A round culture dish needs a loose, clear cover that lets gas in but gives falling dust no straight path.

Take the top of the dish's rim as datum. The rim is 54.7 mm across and 0.8 mm thick; the dish is widest, 54.84 mm, 2.25 mm below the datum. The bench is 13.56 mm below it.

Another filled dish stands on the cover, on a foot ring 53.1 mm across outside and 0.9 mm high. The cover must keep it from sliding off. Nine such dishes press down with 1.3 N. Between covers in the stack, at least 3.5 mm of dish wall must stay bare for fingers.

Users put the cover on one edge first, up to 1 mm off centre, and it has to settle by its own weight. Loose covers get piled up and must not jam. Trays allow 60 mm across. It lives at 37 °C in humid air, after gamma sterilising. Quantity: 3 million a year.

Gas has to pass while dust does not, so the skirt hangs 8.7 mm below the rim and three lugs hold the ceiling 0.3 mm above it. Air rises behind the skirt and turns over the rim.

The lugs reach well inside the rim and run out into the ceiling, so a tilted rim has no edge to catch. The mouth is 57.8 mm across, 1.5 mm clear a side. A ramp 2 mm high then narrows the skirt to 0.6 mm of play; a square step would let the rim perch.

On top, a bead 0.7 mm high and 53.7 mm across inside surrounds the next foot with 0.3 mm a side. It leaves 4.2 mm of wall bare in a stack. Outside, the skirt steps in by 0.65 mm, so a piled lid lands on the step before the tapers wedge.

Crystal polystyrene is clear and bears gamma. Injection moulding forms the 0.8 mm walls, lugs and bead in one straight pull, with 2° of draft on the skirt.

The part in FreeCAD (millimetres):

```python
"""Lid, the way up it is worn: z = 0 is the skirt's lower edge, and the dish's rim, the brief's datum, is at z = 8.7."""

import FreeCAD as App
import Part
from FreeCAD import Vector
from math import radians, sin, tan

LID_WALL = 0.8
DRAFT = 1.5  # upright walls of the base
FEATURE_DRAFT = 10  # foot, bead and lugs
EDGE, CORNER = 0.25, 0.4  # radii on rim, steps, foot and bead, and where a wall meets a floor or ceiling
BASE_D, BASE_H = 54.84, 13.56
BAND_H, BAND_STEP = 2.5, 0.6  # the band under the rim, and how far it is set out
LID_D, LID_H, LID_DRAFT = 59.4, 10.5, 2
SKIRT_H, SKIRT_STEP = 7, 0.65  # the wider, lower part of the skirt; a piled lid clears the crown and lands on the step
LEAD_IN = 0.5  # radius inside the skirt's edge
RAMP_H = 2  # inside, the step is a ramp, on which an off-centre lid slides home
BEAD_H, BEAD_W = 0.7, 0.6  # stacking bead round the top, and the width of its crest
STACK_PLAY = 0.3  # a side, between the bead and the foot of the dish above
LUGS, LUG_L, LUG_W = 3, 4.5, 0.9  # they hold the ceiling off the rim, and reach in past the rim of a tilted dish
VENT, LUG_RAMP = 0.3, 1.2  # height of the lugs, and the length over which they run out into the ceiling
BAND_Z = BASE_H - BAND_H
CEILING_Z = LID_H - BEAD_H - LID_WALL


def run(height, angle=DRAFT):
    """How far a drafted face moves sideways over a height."""
    return height * tan(radians(angle))


def wall(z):
    """Outside radius of the base's wall and foot; here z counts up from the bench under the dish."""
    return BASE_D / 2 - BAND_STEP - run(BAND_Z - z)


def skirt(z):
    """Outside radius of the lid below its step."""
    return LID_D / 2 - run(z, LID_DRAFT)


def crown(z):
    """Outside radius of the lid above its step."""
    return skirt(z) - SKIRT_STEP


def half_section(*corners):
    """The outline to revolve, from corners (r, z, radius); the first and last are sharp."""
    points = [Vector(r, 0, z) for r, z, _ in corners]
    edges = []
    last = points[-1]
    for i, (_, _, radius) in enumerate(corners):
        point = points[i]
        if radius:
            back = (points[i - 1] - point).normalize()
            ahead = (points[i + 1] - point).normalize()
            half = back.getAngle(ahead) / 2
            reach = radius / tan(half)
            start, end = point + back * reach, point + ahead * reach
            middle = point + (back + ahead).normalize() * (radius / sin(half) - radius)
            edges.append(Part.makeLine(last, start))
            edges.append(Part.Arc(start, middle, end).toShape())
            last = end
        else:
            edges.append(Part.makeLine(last, point))
            last = point
    return Part.Face(Part.Wire(edges))


def lug_section(length, width, z):
    """Rectangle that reaches inwards from x = 0."""
    return Part.makePolygon([
        Vector(-length, -width / 2, z),
        Vector(0, -width / 2, z),
        Vector(0, width / 2, z),
        Vector(-length, width / 2, z),
        Vector(-length, -width / 2, z)])


top_z = LID_H - BEAD_H
ramp_z = SKIRT_H - LID_WALL - RAMP_H / 2
bead = wall(0) + STACK_PLAY
flank = run(BEAD_H, FEATURE_DRAFT)
lug = Part.makeLoft([
    lug_section(LUG_L, LUG_W, CEILING_Z),
    lug_section(LUG_L - LUG_RAMP, LUG_W - 2 * run(VENT, FEATURE_DRAFT), CEILING_Z - VENT)], True)
lid = half_section(
    # ceiling and the inside of the skirt
    (0, CEILING_Z, 0),
    (crown(CEILING_Z) - LID_WALL, CEILING_Z, CORNER),
    (crown(ramp_z + RAMP_H) - LID_WALL, ramp_z + RAMP_H, CORNER),
    (skirt(ramp_z) - LID_WALL, ramp_z, CORNER),
    (skirt(0) - LID_WALL, 0, LEAD_IN),
    # outside
    (skirt(0), 0, EDGE),
    (skirt(SKIRT_H), SKIRT_H, EDGE),
    (crown(SKIRT_H), SKIRT_H, EDGE),
    (crown(top_z), top_z, CORNER),
    # bead and top
    (bead + BEAD_W + 2 * flank, top_z, EDGE),
    (bead + BEAD_W + flank, LID_H, EDGE),
    (bead + flank, LID_H, EDGE),
    (bead, top_z, EDGE),
    (0, top_z, 0)).revolve(Vector(0, 0, 0), Vector(0, 0, 1), 360)
# vent lugs, running into the wall
lug.translate(Vector(crown(CEILING_Z) - LID_WALL / 2, 0, 0))
lid = lid.multiFuse([
    lug.rotated(Vector(0, 0, 0), Vector(0, 0, 1), i * 360 / LUGS) for i in range(LUGS)]).removeSplitter()

result = lid
Part.show(result)
```
